- Function: carries a battery pack and a circuit board inside a sealed tube, so both come out with one end cap.
- Datum: the cap's inner face, tube axis at the centre. Two M3 threads lie there on a 31 mm radius, at 20° and 160°. Wires come out of a 54 mm recess in its middle.
- The tube's tightest bore is 74 mm. The opposite cap begins 140 mm away and has a 54 mm recess too, 11 mm deep.
- Battery: two bundles of seven round cells end to end, 50.8 mm across flats, 135 mm long together, with a further 8 mm of round board behind, 52 mm across, centred on the tube's axis and cut flat level with the top of the cells; 720 g. It goes in after the holder is on the cap.
- Circuit board: 36 × 84 mm, 1.6 mm thick, holes at 28 × 76 mm, for tapping screws 2.9 × 6.5 mm.
- Wires must reach the board from both ends.
- Dry, warm air; knocks in handling. 24 a year.

At 24 a year, a shape with rings, shelf and bosses in one piece is best printed, in PA12 powder. Nylon also insulates the board and the cells.

Two rings, 73 mm across and 3.5 mm thick, centre the tray in the tube with 0.5 mm all round. A shelf 2.5 mm thick joins them, 18 mm above the axis. The battery lies under it and the board above, which uses the round section well.

The pack slides in through the aft ring, whose opening follows the cells with 0.3 mm play, and stops against the fore ring. The shelf is 56 mm wide, about as wide as the bundle, so cable ties can go round both.

Four 4.5 mm bosses lift the board. Their screw holes are blind, to keep steel points off the cells: a 6.5 mm screw may be 0.8 mm over length and then reaches 5.7 mm below the board. Bosses of 3 mm would give only 5.5 mm with the shelf, and through holes would let the point stand out 0.2 mm above the battery. Now boss and shelf give 7 mm, and holes 6 mm deep leave a floor of 1 mm. The next length, 9.5 mm, would meet that floor with its head still 1.9 mm off the board; driven on, it could break through to the cells, so longer screws must never be used. Above the board, its parts have 5.7 mm at the long edges and 10.4 mm in the middle to pass the 74 mm bore. Notches 34 mm wide at both ends let the wires up to it. The aft ring has two 7 mm holes in line with the cap screws, for a long driver. At 138.5 mm, the tray leaves 1.5 mm to the opposite cap.

The part in build123d (millimetres):

```python
"""Tray. z = 0 lies on the inner face of the cap that carries it; the tray runs from there to -z, and y is up. Fore is this cap's end, aft the other. The pack slides in under the shelf through the aft ring, the board stands on it."""

import math
from build123d import *

SIDES = (-1, 1)  # the two signs, for places on both sides of a middle
CLEAR = {3: 3.4, 4: 4.5, 5: 5.5}
DOWN = (Align.CENTER, Align.CENTER, Align.MAX)


def polar(radius, angle):
    return radius * math.cos(math.radians(angle)), radius * math.sin(math.radians(angle))


def circle_of(radius, angles):
    return [polar(radius, angle) for angle in angles]


CAP_RECESS_D = 54
TRAY_SCREWS = circle_of(31, (20, 160))
CELL_D = 18.6
TRAY_D, TRAY_L, TRAY_RING_T, SHELF_Y, SHELF_T, SHELF_W, TRAY_BOSS_H = 73, 138.5, 3.5, 18, 2.5, 56, 4.5
TRAY_BOSS_HOLE_L = 6  # blind: it leaves a floor of 1 mm over the cells
PACK_Y = SHELF_Y - CELL_D * (math.sqrt(3) + 1) / 2
TRAY_NOTCH = (34, 10)
TRAY_NOTCH_DROP = 5
POWER_BOARD_Z = -70
POWER_BOARD_HOLES = (28, 76)


def drilled(d, depth):
    Cylinder(d / 2, depth, align=DOWN, mode=Mode.SUBTRACT)


def on_top(points, z):
    return [Pos(x, y, z) for x, y in points]


def grid(size, centre=(0, 0)):
    return [(centre[0] + i * size[0] / 2, centre[1] + j * size[1] / 2) for i in SIDES for j in SIDES]


def pack_outline(margin):
    """Round a bundle of seven cells."""
    with BuildSketch() as shape:
        RegularPolygon(CELL_D * (math.sqrt(3) + 1) / 2 + margin, 6, major_radius=False)
        fillet(shape.vertices(), CELL_D / 2 + margin)
    return shape.sketch


POWER_BOARD_SCREWS = [Location(Plane((x, SHELF_Y + SHELF_T + TRAY_BOSS_H, z), z_dir=(0, 1, 0))) for x, z in grid(POWER_BOARD_HOLES, (0, POWER_BOARD_Z))]

with BuildPart() as tray:
    with Locations((0, SHELF_Y, 0)):
        Box(SHELF_W, SHELF_T, TRAY_L, align=(Align.CENTER, Align.MIN, Align.MAX))
    with Locations((0, 0, 0), (0, 0, TRAY_RING_T - TRAY_L)):
        Cylinder(TRAY_D / 2, TRAY_RING_T, align=DOWN)
    drilled(CAP_RECESS_D, TRAY_RING_T)
    extrude(Pos(0, PACK_Y - 0.3, -TRAY_L) * pack_outline(0.3), TRAY_RING_T, mode=Mode.SUBTRACT)
    with Locations((0, SHELF_Y, 0), (0, SHELF_Y - TRAY_NOTCH_DROP, -TRAY_L)):
        Box(TRAY_NOTCH[0], TRAY_D, 2 * TRAY_NOTCH[1], align=(Align.CENTER, Align.MIN, Align.CENTER), mode=Mode.SUBTRACT)  # ways for the leads
    with Locations(*POWER_BOARD_SCREWS):
        Cylinder(3.2, TRAY_BOSS_H, align=DOWN)
        drilled(2.2, TRAY_BOSS_HOLE_L)
    with Locations(*TRAY_SCREWS):
        Hole(CLEAR[3] / 2)
    with Locations(*on_top(TRAY_SCREWS, -TRAY_RING_T)):
        drilled(7, TRAY_L)  # for the driver

result = tray.part
```
